The rear latch of a server rail needs a return spring that lifts both of its arms at once. It sits on the flat crest of a rib, about 13.8 mm wide, with two 2.6 mm fixing holes on the centre line: one level with the latch's pivot axis, the other 9 mm behind it. The arms' undersides are 1.9 mm above the crest, 19.3 to 20.5 mm to each side of the centre, and are open to the spring from 5 to 14 mm behind the pivot. Ears rise beside the rib from 5 mm behind the pivot to 5 mm ahead of it, with inner faces 17.95 mm from the centre. Pressing the latch turns it by 4.5°; the thumb acts 58 mm behind the pivot and should feel about 5 N. Indoor use, 200,000 a year.

One fixing point and two arms to lift give a T: a stem 10 mm wide and 17 mm long on the rib, and a cross arm to each side, behind the ears. It is stamped from full-hard stainless 301, 0.5 mm thick, which needs no heat treatment or plating.

The arms touch the latch up to 13 mm behind the pivot, so they are pushed down by 13 × sin 4.5° = 1.0 mm. Over 14.7 mm of free length that alone gives about 1.5 × 193,000 × 0.5 × 1.0/14.7² = 670 MPa. The arms are formed higher than they sit, for preload, and I estimate 900 MPa in all. This is why the strip must be full hard.

Each arm tapers from 5 to 3 mm, which spreads the bending along it. The bends have 2 mm radii, four thicknesses, so that hard strip does not crack. Two 2.6 mm holes take the rivets and stop the spring from turning.

The model, in FreeCAD:

```python
"""T spring, drawn as it sits under the shut latch. Free, its tips stand about 0.35 mm higher, for preload.

x runs forward, with the latch's pivot axis at x = 36.5; the rib's crest is at z = 11.4.
"""

import math

import FreeCAD as App
import Part
from FreeCAD import Vector

T = 1.2
PLAY = 0.15
RIVET_D = 2.5
HOLE_PLAY = 0.1
INNER_H = 7.2
TRACK_W, TRACK_TOP = 38, INNER_H + PLAY + T
CHANNEL_TOP = TRACK_TOP + PLAY + T
RIB_H = 1.5
RIB_TOP = CHANNEL_TOP + RIB_H
EAR_Y = TRACK_W / 2 + PLAY
EAR_TOP = 19
ARM_Y = EAR_Y + PLAY
ARM_UNDER = 13.3
TEE_T, TEE_R, TEE_X, TEE_ARM, TEE_STEM, TEE_ROOT, TEE_TIP = 0.5, 2, (23.5, 40.5), 5, 10, 5.8, ARM_Y + T
TEE_RIVETS, TEE_TIP_W, TEE_TAPER = [(27.5, 0), (36.5, 0)], 3, 7

# Middle line of the bent strip
root_z, tip_z = RIB_TOP + TEE_T / 2, ARM_UNDER - TEE_T / 2
slope = math.atan2(tip_z - root_z, TEE_TIP - TEE_ROOT)
end_y, end_z = TEE_T / 2 * math.sin(slope), TEE_T / 2 * math.cos(slope)
bend_y = TEE_ROOT - (TEE_R + TEE_T / 2) * math.tan(slope / 2)
bend_z = RIB_TOP + TEE_T + TEE_R


def bend(radius, angle):
    """A point on the bend at the root, by its angle from straight down."""
    return Vector(TEE_X[0], bend_y + radius * math.sin(angle), bend_z - radius * math.cos(angle))


# Outline that trims the arms to their taper, from above, one half
half_outline = [
    (TEE_X[1], TEE_TAPER),
    (TEE_X[0] + TEE_ARM, TEE_TAPER),
    (TEE_X[0] + TEE_TIP_W, TEE_TIP + 0.1),
    (TEE_X[0] - 1, TEE_TIP + 0.1),
]

under = Part.Arc(bend(TEE_R + TEE_T, 0), bend(TEE_R + TEE_T, slope / 2), bend(TEE_R + TEE_T, slope))
tip = Part.makePolygon([
    bend(TEE_R + TEE_T, slope),
    Vector(TEE_X[0], TEE_TIP + end_y, tip_z - end_z),
    Vector(TEE_X[0], TEE_TIP - end_y, tip_z + end_z),
    bend(TEE_R, slope),
])
over = Part.Arc(bend(TEE_R, slope), bend(TEE_R, slope / 2), bend(TEE_R, 0))
root = Part.makePolygon([
    bend(TEE_R, 0),
    Vector(TEE_X[0], 0, RIB_TOP + TEE_T),
    Vector(TEE_X[0], 0, RIB_TOP),
    bend(TEE_R + TEE_T, 0),
])
profile = Part.Wire([under.toShape(), tip, over.toShape(), root])
arm = Part.Face(profile).extrude(Vector(TEE_ARM, 0, 0))
arms = arm.fuse(arm.mirror(Vector(0, 0, 0), Vector(0, 1, 0)))

points = [Vector(x, y, 0) for x, y in half_outline]
points += [Vector(x, -y, 0) for x, y in reversed(half_outline)]
outline = Part.Face(Part.makePolygon(points + points[:1])).extrude(Vector(0, 0, EAR_TOP))

stem = Part.makeBox(TEE_X[1] - TEE_X[0], TEE_STEM, TEE_T, Vector(TEE_X[0], -TEE_STEM / 2, RIB_TOP))
stem = stem.makeFillet(1, [e for e in stem.Edges if e.BoundBox.ZLength > TEE_T / 2])

rivet_holes = [
    Part.makeCylinder((RIVET_D + HOLE_PLAY) / 2, EAR_TOP, Vector(x, y, 0))
    for x, y in TEE_RIVETS
]

result = arms.common(outline).fuse(stem).removeSplitter().cut(rivet_holes)
Part.show(result)
```
